- Hides and guards the left bearing of a litter drum from cats and fingers. One per box, 40,000 a year.
- Datum: drum axis; z outward from the drum's middle, y up.
- Drum's end wall turns at z = 225; the screw heads on it, 113 mm from the axis, reach z = 228.
- Hub: 156 mm flange, 166 mm over its keys, to z = 228, 150 mm rim to z = 242, 30 mm journal to z = 250.5. Both must lift straight up with the cover in place.
- Support behind: four screw posts ending at z = 251.6, at (±56, −44) and (±24, −116), for 2.9 x 9.5 mm screws. Its roller posts reach z = 253.7, and the gussets on its feet z = 254, up to y = −110. Its channel for the journal reaches z = 254.6, within 47 mm of the axis.
- A light emitter on the axis, with its lead, needs room to z = 270; the lead runs down to the deck.
- Base: deck at y = −160; its side ends at z = 276.
- A cat may lean on it with 80 N. Splashes, wiping.

The drum's way out sets the shape. The cover is a round shell, 244 mm across, whose upper rim has a stepped slot: 155 mm wide for the hub's rim and about 36 mm for the journal. Hub and journal rise through it while the outer face stays closed.

Left open, the slot would fail as a guard. With the drum in place it leaves an opening of 19 mm between the end wall and the step at z = 244, and of 27.5 mm over the journal, so a finger or a paw would reach the turning hub from above. The cover therefore guards the hub only together with a clip-in ABS piece that fills the slot out to z = 230, which leaves the same 5 mm as the rest of the rim.

That piece is asked of its own designer: a strip 154 mm wide and 2.4 mm thick, bowed like the rim, from z = 230 to 243.5, with a tongue 35 mm wide to z = 252 over the journal. A lip laps 3 mm over the rim's skin at the strip's ends and along the step, so a paw can't push it in. Two legs, 2 mm thick, reach down inside the slot's ends, and their barbs, out to x = ±80, snap under two ledges in the cover at y = 70. The barbs slope both ways, so the owner pulls the piece out by a grip on its top before lifting the drum. Nothing senses that it is missing, so the manual must tell the owner to put it back.

The rim starts at z = 230, 5 mm from the turning wall. The wall's screw heads and the hub's flange turn inside the rim, and clear it by 2 mm when the drum is lifted. The face lies at 257, and with a wall of 2.4 mm it clears the roller posts by 0.9 mm and the gussets by 0.6 mm. The channel and the emitter need more depth, so a cap of 112 mm rises to 273 in the middle, still inside the base's side. A neck 104 mm wide leads down to the deck and hides the lead.

ABS gives a clean visible skin and takes knocks. Four bosses stand on the support's posts, so a leaning cat loads the posts directly; the screw heads lie sunk. The mould needs no slides, since the hollow, the slot and the neck are all open toward the drum, and the ledges stand along the mould's draw.

The model, in FreeCAD:

```python
"""Left cover."""

import math
import FreeCAD as App
import Part
from FreeCAD import Vector

AXIS_Z = 263  # the drum's axis above the floor
DECK_Z = 103
DRAFT = 0.7
THIN_COVE = 1.2
SMALL_CLEAR = 3.3
SMALL_BOSS = 6
TRACK_R = 75
JOURNAL = 30
CHANNEL_X = 252
SUPPORT_X = 243
COVER_X, COVER_R, COVER_NECK, COVER_WALL = (230, 257), 122, 52, 2.4  # the left cover
COVER_CAP = (56, 273)  # its cap over the journal's channel and the emitter: radius, and the z of its end
COVER_SCREWS = ((-56, -44), (56, -44), (-24, -116), (24, -116))
COVER_LEDGE = (78.5, 70, 1.6)  # the ledges for the clip-in piece that closes the slot: x of their inner ends, y, and thickness
SLOPE = math.tan(math.radians(DRAFT))


def boss(d, root, tip):
    """A drafted post that hangs down from root to tip, d across at its tip."""
    high = root - tip
    return Part.makeCone(d / 2, d / 2 + high * SLOPE, high, Vector(0, 0, tip))


def pin(d, start, end):
    return Part.makeCylinder(d / 2, end - start, Vector(0, 0, start))


def rib(a, b, y, root, tip, thick):
    """A drafted rib along x from a to b, thick at its root."""
    a, b = min(a, b), max(a, b)
    sections = []
    for z, k in ((root, 0), (tip, abs(tip - root) * SLOPE)):
        low, high = y - thick / 2 + k, y + thick / 2 - k
        sections.append(Part.makePolygon([
            Vector(a + k, low, z), Vector(b - k, low, z),
            Vector(b - k, high, z), Vector(a + k, high, z), Vector(a + k, low, z)]))
    return Part.makeLoft(sections, True, True)


def level(shape, z):
    """The edges that lie at that height."""
    return [e for e in shape.Edges if abs(e.CenterOfMass.z - z) < 0.001]


def coved(post, root, radius):
    """A post that hangs from that height, with a fillet round its root."""
    ground = Part.makeBox(30, 30, 1, Vector(-15, -15, root))
    whole = post.fuse(ground).removeSplitter()
    whole = whole.makeFillet(radius, [e for e in level(whole, root) if e.isClosed()])
    return whole.cut(ground)


FLOOR = DECK_Z - AXIS_Z  # the deck, from the drum's axis
COVER_SEAT = COVER_X[1] - COVER_WALL - 3


def cover_outline(z, inset):
    """A circle on a neck that ends at the deck, with rounded inner corners."""
    r, x, corner = COVER_R - inset, COVER_NECK - inset, 24 + inset
    # centre of the corner's arc
    cx = x + corner
    cy = -math.sqrt((r + corner) ** 2 - cx ** 2)
    middle = (math.pi + math.atan2(-cy, -cx)) / 2
    foot = (x, FLOOR)
    neck = (x, cy)
    bend = (cx + corner * math.cos(middle), cy + corner * math.sin(middle))
    collar = (cx * r / (r + corner), cy * r / (r + corner))
    right = [Vector(px, py, z) for px, py in (foot, neck, bend, collar)]
    left = [Vector(-p.x, p.y, z) for p in right]
    curves = [
        Part.LineSegment(right[0], right[1]),
        Part.Arc(right[1], right[2], right[3]),
        Part.Arc(right[3], Vector(0, r, z), left[3]),
        Part.Arc(left[3], left[2], left[1]),
        Part.LineSegment(left[1], left[0]),
        Part.LineSegment(left[0], right[0]),
    ]
    return Part.Wire([c.toShape() for c in curves])


def cover_body(inset=0):
    """A round collar on a neck, with a cap in its middle."""
    (rim, face), (cap, end) = COVER_X, COVER_CAP
    top = face - inset
    lean = (top - rim) * math.tan(math.radians(3))
    body = Part.makeLoft([cover_outline(rim, inset), cover_outline(top, inset + lean)], True, True)
    body = body.makeFillet(4 - inset, [e for e in level(body, top) if e.CenterOfMass.y > FLOOR + 1])
    dome = Part.makeCone(cap - inset, cap - inset - 2, end - face, Vector(0, 0, top))
    dome = dome.makeFillet(5 - inset, level(dome, end - inset))
    body = body.fuse(dome).removeSplitter()
    return body.makeFillet(THIN_COVE + inset, [e for e in level(body, top) if e.isClosed()])


def cover_slot():
    """The way out for the hub and its journal, when the drum is lifted; a clip-in piece closes it."""
    side = [(TRACK_R + 3.5, COVER_X[0] - 1), (TRACK_R + 2.5, SUPPORT_X + 1), (JOURNAL / 2 + 3.5, SUPPORT_X + 1), (JOURNAL / 2 + 3, CHANNEL_X + 0.5)]
    points = [Vector(x, 0, z) for x, z in side] + [Vector(-x, 0, z) for x, z in side[::-1]]
    return Part.Face(Part.makePolygon(points + points[:1])).extrude(Vector(0, COVER_R + 1, 0))


face = COVER_X[1]
ledge_x, ledge_y, thick = COVER_LEDGE
room = cover_body(COVER_WALL)
# ledges from the face to the rim, under which the clip-in piece's barbs snap
for side in (-1, 1):
    room = room.cut(rib(side * ledge_x, side * COVER_R, ledge_y, face - COVER_WALL / 2, COVER_X[0] + 1, thick))

cover = cover_body().cut(room).cut(cover_slot()).removeSplitter()
post = coved(boss(SMALL_BOSS + 4, face - COVER_WALL, COVER_SEAT), face - COVER_WALL, THIN_COVE)
hole = pin(SMALL_BOSS + 0.4, COVER_SEAT + COVER_WALL, face).fuse(pin(SMALL_CLEAR, COVER_SEAT, face))
for x, y in COVER_SCREWS:
    cover = cover.fuse(post.translated(Vector(x, y, 0))).removeSplitter()
    cover = cover.cut(hole.translated(Vector(x, y, 0)))

result = cover.removeSplitter()
Part.show(result)
```
